A mower's blade motor is closed at its wet lower end by this part, which also mounts it. Datum: shaft axis, z upward, mm.

- Mounting face at z -13.2, with a spigot for a 20.2 mm hole. Three M4 screws on a 35 circle come from below and reach 5 mm past the face. A gasket seals against the face.
- Ball bearing 22 x 7, at z -11 to -4: 149 N radially, 100 N upward.
- Shaft seal 16 x 5, at z -18.3 to -13.3.
- Shaft of 8 mm, passing through. Its circlip, 14 mm across the lugs, turns at z -11.8 to -11.
- Steel motor can: 51.92 mm bore, 54.5 mm outside, lower edge at z -9. It must stay on hot or cold, without welding.
- Windings begin at z -2.5 outside 33 mm diameter; the rotor begins at z 1.

Water must not follow the screws inside. Quantity: 60,000 a year.

Bearing, seal and can must share one axis, and the shape between them is ribs and bosses. Die-cast A380 gives the shape; turning then finishes the seats.

The plate is 2.5 mm thick. Three bosses rise from it for the M4 threads, which are drilled only 7.3 mm deep, so the holes stay blind and water stops there.

The bearing rests on a step at z -11. A circlip groove above it takes the 100 N upward load. The boss round it is 27 mm across and stays inside the windings.

A 52 mm rim centres the can with 0.08 mm of interference. Since aluminium and steel expand differently, the press fit is not trusted alone: a groove 1.5 mm wide and 0.6 mm deep lets the can's edge be staked inward. Three ribs back the rim where the stakes go.

CAD program (CadQuery, mm):

```python
"""Front shield. Its tapped holes are blind, so that no water follows a screw into the motor."""

import math
import cadquery as cq

WALL = 2.5
MOTOR_PCD = 35.0
MOTOR_SCREW_SEAT = -16.2
LIMITER = (4.3, 6.0, 3.0)  # bore, outside and length of a brass sleeve round each motor screw; it takes the preload off the plastic carrier under the mounting face
MOTOR_Z = MOTOR_SCREW_SEAT + LIMITER[2]
BEARING_W = 7.0
FRONT_BEARING_Z = -11.0
FRONT_SEAT_D = 21.99
BORE_CIRCLIP = (23.0, 1.1, 1.0, 2.5, 4.2)
SEAL_OD, SEAL_W, SEAL_Z, SEAL_STOP_D = 16.0, 5.0, -18.3, 15.0
SPIGOT_D, SPIGOT_Z, SHIELD_BOSS_D, SHIELD_BOSS_TOP, SHIELD_TOP = 20.0, -18.5, 27.0, -1.2, -3.5
SHIELD_THREAD_DEPTH, SHIELD_DRILL_DEPTH = 6.1, 7.3
CAN_OD = 54.5
CAN_Z = -9.0
STATOR_D = 52.0
STAKE_W = 1.5
STAKE_DEPTH = 0.6
SHIELD_RIB_ANGLES = (60, 180, 300)
STAKE_R = STATOR_D / 2 - STAKE_DEPTH


def slope(degrees):
    return math.tan(math.radians(degrees))


def turned(points):
    """A half section (radius, z), revolved about Z."""
    return cq.Workplane("XZ").polyline(points).close().revolve(360, (0, 0, 0), (0, 1, 0))


SHAFT_SHOULDER = FRONT_BEARING_Z + BEARING_W


def shield_casting():
    """The front shield without its holes."""
    rim, plate = STATOR_D / 2, MOTOR_Z + WALL
    body = turned([
        (0, SPIGOT_Z), (SPIGOT_D / 2 - 0.5, SPIGOT_Z), (SPIGOT_D / 2, SPIGOT_Z + 0.5), (SPIGOT_D / 2, MOTOR_Z),
        (CAN_OD / 2, MOTOR_Z), (CAN_OD / 2, CAN_Z), (rim, CAN_Z), (rim, SHIELD_TOP - 1),
        (rim - 0.4, SHIELD_TOP), (rim - 2, SHIELD_TOP), (rim - 2.4, plate), (SHIELD_BOSS_D / 2 + 0.3, plate),
        (SHIELD_BOSS_D / 2, SHIELD_BOSS_TOP), (0, SHIELD_BOSS_TOP)])
    body = body.edges().filter(lambda e: abs(e.Center().z - plate) < 0.001).fillet(0.8)

    base = cq.Workplane("XY", origin=(0, 0, plate - 0.5))
    posts = base.polarArray(MOTOR_PCD / 2, 0, 360, 3).circle(9.4 / 2).extrude(SHIELD_TOP - plate + 0.5, taper=3)
    body = body.union(posts)

    length, width, height = rim - 1 - 12, 2.6, SHIELD_TOP - 2 - (plate - 0.5)
    narrowing = 2 * height * slope(3)
    rib = (
        base.center(12 + length / 2, 0)
        .rect(length, width)
        .workplane(offset=height)
        .rect(length - narrowing, width - narrowing)
        .loft(ruled=True)
    )
    for angle in SHIELD_RIB_ANGLES:
        body = body.union(rib.rotate((0, 0, 0), (0, 0, 1), angle))
    return body


SHIELD_BORE = [(FRONT_SEAT_D / 2 + 0.4, SHIELD_BOSS_TOP), (FRONT_SEAT_D / 2, SHIELD_BOSS_TOP - 0.4), (FRONT_SEAT_D / 2, FRONT_BEARING_Z), (SEAL_STOP_D / 2, FRONT_BEARING_Z)]
SEAL_BORE = [(SEAL_OD / 2 + 0.3, SPIGOT_Z), (SEAL_OD / 2, SPIGOT_Z + 0.6), (SEAL_OD / 2, SEAL_Z + SEAL_W), (SEAL_STOP_D / 2, SEAL_Z + SEAL_W)]

bore = turned([(0, SHIELD_BOSS_TOP), *SHIELD_BORE, *SEAL_BORE[::-1], (0, SPIGOT_Z)])
circlip_groove = cq.Workplane("XY", origin=(0, 0, SHAFT_SHOULDER)).circle(BORE_CIRCLIP[0] / 2).extrude(BORE_CIRCLIP[1])
stake_groove = cq.Workplane("XY", origin=(0, 0, CAN_Z)).circle(CAN_OD / 2).circle(STAKE_R).extrude(STAKE_W)

shield = shield_casting().cut(bore).cut(circlip_groove).cut(stake_groove)
for d, depth in ((4, SHIELD_THREAD_DEPTH), (3.3, SHIELD_DRILL_DEPTH)):
    holes = cq.Workplane("XY", origin=(0, 0, MOTOR_Z)).polarArray(MOTOR_PCD / 2, 0, 360, 3).circle(d / 2).extrude(depth)
    shield = shield.cut(holes)

result = shield
```
